A gripper holds rows of flour packs between upright walls. The three inner walls are each made of two equal halves, end to end; you design the half. Six per gripper, 360 a year.

Origin: the wall's middle, at its lower edge; Y along, Z up.
- Packs: 86 high and 90 wide, in rows 1368 long at 97 pitch. Wall and rubber facings share what is left.
- Two carrier blocks, each 56 wide: M6 at Y 112, 148, 597 and 633, Z 190.
- Joining strap: M6 at Y 20 and 45, Z 190.
- Hold-down bar: M6 at Y 150 and 640, Z 105.
- Air cylinders at Z 142: at Y 300 and 444 with M6 on a 38 square, at Y 372 on a 32.5 square. M8 piston-rod screws pass at Y 300 and 444.
- Guide bushes, 32 in diameter, pass over at Z 232.

Grip: 686 N on each half. One pattern must suit fixed and moving walls.

Rows of 90 at a pitch of 97 leave 7, which is split into a 5 plate and 1 of rubber on each face. The grip acts at half the packs' height, about 99 below the cylinders. Where it gathers at the two carriers, their screw holes leave 2 x (56 - 2 x 6.6) = 85.6 of width, a modulus of 85.6 x 5 x 5 / 6 = 357 mm3. That bends 5 mm of 6061 to about 686 x 99 / 357 = 190 MPa, under its yield of about 275. The alloy also keeps the moving walls light.

The half runs from Y 1 to 685, so it covers half a row and leaves 2 between the halves. It is 215 high, which passes 1 under the guide bushes.

All holes are plain clearance holes, so a laser cuts outline and holes in one go without tooling. The pattern holds every neighbour's holes. A fixed wall leaves some empty, but only one part is stocked. The plate also has a stepped slot at Y 82, 30 wide below and 8 above, and a cut upper corner.

The model, in OpenSCAD:

```openscad
// Blade: half a wall, drawn flat. X runs along the wall from its middle (the brief's Y),
// Y up from its lower edge (the brief's Z), and Z through its thickness.

$fn = 96;

BLADE_T = 5;
BLADE_H = 215;
BLADE_END = 685;
BLADE_GAP = 1;
BLADE_CUT = [45, 55];
BLADE_SLOT = 82;
SHAFT_Y = [130, 615];
CARRIER_BOLT = 18;
BLADE_BOLT_Z = 190;
CLAMP_Y = [[300, 444], [372]];
CLAMP_Z = 142;
STRAP_BOLT_Y = [20, 45];
PRESSER_Z = 105;
PRESSER_Y = [110, 680];
PRESSER_BOLT = 490;
CLEARANCE_6 = 6.6;
CLEARANCE_8 = 9;

CLAMP_BOLT = [38, 32.5];  // bolt squares of the 40 and 32 mm cylinders
PRESSER_MID = (PRESSER_Y[0] + PRESSER_Y[1]) / 2;

function both(size, about = 0) = [about - size, about + size];
function unit(v) = v / norm(v);

// The points of an arc of radius r in corner p, between its neighbours a and b.
function corner(a, p, b, r) =
    let (
        u = unit(a - p),
        v = unit(b - p),
        half = acos(u * v) / 2,
        centre = p + unit(u + v) * r / sin(half),
        from = p + u * r / tan(half) - centre,
        to = p + v * r / tan(half) - centre,
        start = atan2(from.y, from.x),
        turn = sign(from.x * to.y - from.y * to.x) * (180 - 2 * half),
        steps = ceil($fn * abs(turn) / 360)
    )
    [for (i = [0 : steps])
        centre + r * [cos(start + turn * i / steps), sin(start + turn * i / steps)]];

// A face from a list of corners [x, y, radius].
module contour(nodes) {
    n = len(nodes);
    xy = [for (p = nodes) [p.x, p.y]];
    polygon([for (i = [0 : n - 1])
        each nodes[i].z > 0
            ? corner(xy[(i + n - 1) % n], xy[i], xy[(i + 1) % n], nodes[i].z)
            : [xy[i]]]);
}

module holes(xs, ys, d) {
    for (x = xs, y = ys)
        translate([x, y]) circle(d = d);
}

// Half a blade, with its slot, and holes for carriers, strap and presser bar.
module blade_blank() {
    slot = [[15, 0, 0], [15, 90, 8], [4, 101, 8], [4, 165, 3]];
    difference() {
        contour([
            [BLADE_GAP, 0, 0],
            for (p = slot) [BLADE_SLOT - p.x, p.y, p.z],
            for (i = [len(slot) - 1 : -1 : 0]) [BLADE_SLOT + slot[i].x, slot[i].y, slot[i].z],
            [BLADE_END, 0, 3],
            [BLADE_END, BLADE_H - BLADE_CUT[1], 6],
            [BLADE_END - BLADE_CUT[0], BLADE_H, 6],
            [BLADE_GAP, BLADE_H, 0]
        ]);
        for (mid = SHAFT_Y)
            holes(both(CARRIER_BOLT, mid), [BLADE_BOLT_Z], CLEARANCE_6);
        holes(STRAP_BOLT_Y, [BLADE_BOLT_Z], CLEARANCE_6);
        holes(both(PRESSER_BOLT / 2, PRESSER_MID), [PRESSER_Z], CLEARANCE_6);
    }
}

// The middle and the inner blades carry the next blade's cylinders
module blade_face() {
    difference() {
        blade_blank();
        for (i = [0 : len(CLAMP_Y) - 1], y = CLAMP_Y[i])
            holes(both(CLAMP_BOLT[i] / 2, y), both(CLAMP_BOLT[i] / 2, CLAMP_Z), CLEARANCE_6);
        // cylinder rods
        holes(CLAMP_Y[0], [CLAMP_Z], CLEARANCE_8);
    }
}

linear_extrude(height = BLADE_T) blade_face();
```
